We need a tail door for a drone's battery bay, 400 a year. It keeps rain and dust off the pack; the battery has its own catch and never pushes on it. It must swing right down, out of the battery's way, and open with bare fingers, with no loose parts.

Coordinates: x across, y aft, z up, from the arms' root.

- Side walls: inner faces at x = ±39.3, outer at ±41.
- Hinge holes: 3 mm, through both walls at y = 107.5, z = 18.
- Sill: z = 14.7.
- Openings in both walls for a fastening: y = 87.2 to 97.2, z = 38.3 to 58.7.
- Lugs for the roof reach in to x = ±35.5 from z = 64.5 upward.
- Roof underside: about z = 92 in the middle, 81 at x = ±35. Above the walls, which end at z = 67, the roof's sides have their inner faces at about x = ±41.8.
- Battery: rear end at y = 104.7; sides at x = ±35, level with the openings.

The two walls are closed round the door at assembly.

No loose parts means that hinge and fastening belong to the door, so it is one PC-ABS moulding, 1.6 mm thick.

The panel is 78 mm wide up to z = 62.5, then steps in to 69.6 mm to pass the roof lugs, and ends in an arch at z = 89. Along its foot runs a 4.4 mm knuckle with 2.7 mm trunnions, 81.6 mm over their ends. The moulding alone would leave gaps: 4.5 mm beside the arch at the walls, about 7 mm above them, about 3 mm under the roof, and 64.5 − 62.5 = 2 mm between the panel's step and the lugs. Dust and blown rain would reach the pack there, and a wider arch wouldn't pass the lugs.

So a lip of 0.5 mm rubber sheet is glued to the outer face. It reaches 9 mm past the arch's sides and 5 mm past its top, 2 mm more than the gaps, and folds back against the lugs and the roof as the door shuts. Its foot is glued across the step and stands up 1.9 mm, to fill the slot under the lugs. Slits at the arch's top corners and level with the lugs' undersides let the sides, top and foot bend separately. The lip is cut flat: an arch 87.6 mm wide, with its shoulders at z = 82 and its crown at z = 94, over a foot 78 mm wide from z = 58.5 to 64.4. It is a piece of its own, glued on after moulding, so the program below builds the moulding alone.

Two ears, 19 mm tall and about 1.4 mm thick, reach forward into the wall openings. A 0.8 mm step on each catches the opening's rear edge. Ahead of it a hump rises flush with the skin, where a fingertip presses it.

On closing, the hump must bend in by 1.7 mm, 13 mm from the root: 1.5 × 1.4 × 1.7 / 13² is about 2% strain. That is high for daily use, so the ears need a life test.

The ears narrow toward their tips by 3° a side, for the mould.

CAD program (CadQuery, mm):

```python
"""Battery door."""

import math
import cadquery as cq

SHUT_OFF = 3  # degrees that the ears' upper and lower edges lean from the mould's pull
TAIL = 107.5
BODY_HALF = 41
HINGE_Y = TAIL
HINGE_Z = 18
KNUCKLE_R = 2.2
TRUNNION_D = 2.7
DOOR_FRONT = HINGE_Y - KNUCKLE_R
DOOR_HALF, DOOR_T, DOOR_WAIST, DOOR_ARCH = 39, 1.6, 62.5, (34.8, 89, 77)
EAR_Y, EAR_Z, EAR_H, EAR_T, CATCH_Y, CATCH_H = 88.5, 48.5, 19, 1.2, 97, 0.9  # snap ears, pressed through the side walls
HUMP_Y, HUMP_L = 91.7, 1  # each ear rises to the skin, where a fingertip finds it


def tan(angle):
    return math.tan(math.radians(angle))


def arch(half, crown, shoulder, radius, low=0):
    """The door's upper part: two upright sides and a round top."""
    return (
        cq.Workplane("XZ", origin=(0, back, 0))
        .moveTo(-half, shoulder)
        .lineTo(-half, low)
        .lineTo(half, low)
        .lineTo(half, shoulder)
        .threePointArc((0, crown), (-half, shoulder))
        .close()
        .extrude(DOOR_T)
        .edges("|Y").edges(">Z").fillet(radius)
    )


def ear_side():
    """A snap ear seen from the side; it narrows toward its tip."""
    half = lambda y: EAR_H / 2 + (y - CATCH_Y) * tan(SHUT_OFF)
    points = [(y, EAR_Z + end * half(y)) for y, end in ((HINGE_Y, -1), (HINGE_Y, 1), (EAR_Y, 1), (EAR_Y, -1))]
    return cq.Workplane("YZ").polyline(points).close().extrude(50)


front, back = DOOR_FRONT, DOOR_FRONT + DOOR_T
ear = [(DOOR_HALF - EAR_T - 0.2, front), (DOOR_HALF - EAR_T, EAR_Y), (DOOR_HALF + 0.15, EAR_Y), (BODY_HALF, HUMP_Y), (BODY_HALF, HUMP_Y + HUMP_L),
       (DOOR_HALF + CATCH_H + 0.1, CATCH_Y - 2.2), (DOOR_HALF + CATCH_H, CATCH_Y), (DOOR_HALF + 0.1, CATCH_Y), (DOOR_HALF, front)]
right_ear = (
    cq.Workplane("XY", origin=(0, 0, EAR_Z - EAR_H))
    .polyline(ear).close()
    .extrude(2 * EAR_H)
    .intersect(ear_side())
)

lower = (
    cq.Workplane("XY", origin=(0, front, HINGE_Z))
    .box(2 * DOOR_HALF, DOOR_T, DOOR_WAIST - HINGE_Z, centered=(True, False, False))
    .edges("|Y").edges(">Z").fillet(1.5)
)
knuckle = (
    cq.Workplane("YZ", origin=(-DOOR_HALF, HINGE_Y, HINGE_Z))
    .circle(KNUCKLE_R)
    .extrude(2 * DOOR_HALF)
)
web = (
    cq.Workplane("XY", origin=(0, front, HINGE_Z))
    .box(2 * DOOR_HALF, KNUCKLE_R, KNUCKLE_R, centered=(True, False, False))
)
trunnions = (
    cq.Workplane("YZ", origin=(0.2 - BODY_HALF, HINGE_Y, HINGE_Z))
    .circle(TRUNNION_D / 2)
    .extrude(2 * BODY_HALF - 0.4)
)
door = (
    arch(*DOOR_ARCH, 4, HINGE_Z)
    .union(lower)
    .union(knuckle)
    .union(web)
    .union(trunnions)
    .union(right_ear)
    .union(right_ear.mirror("YZ"))
)

result = door  # the moulding; its rubber lip is cut from sheet and glued to the outer face
```
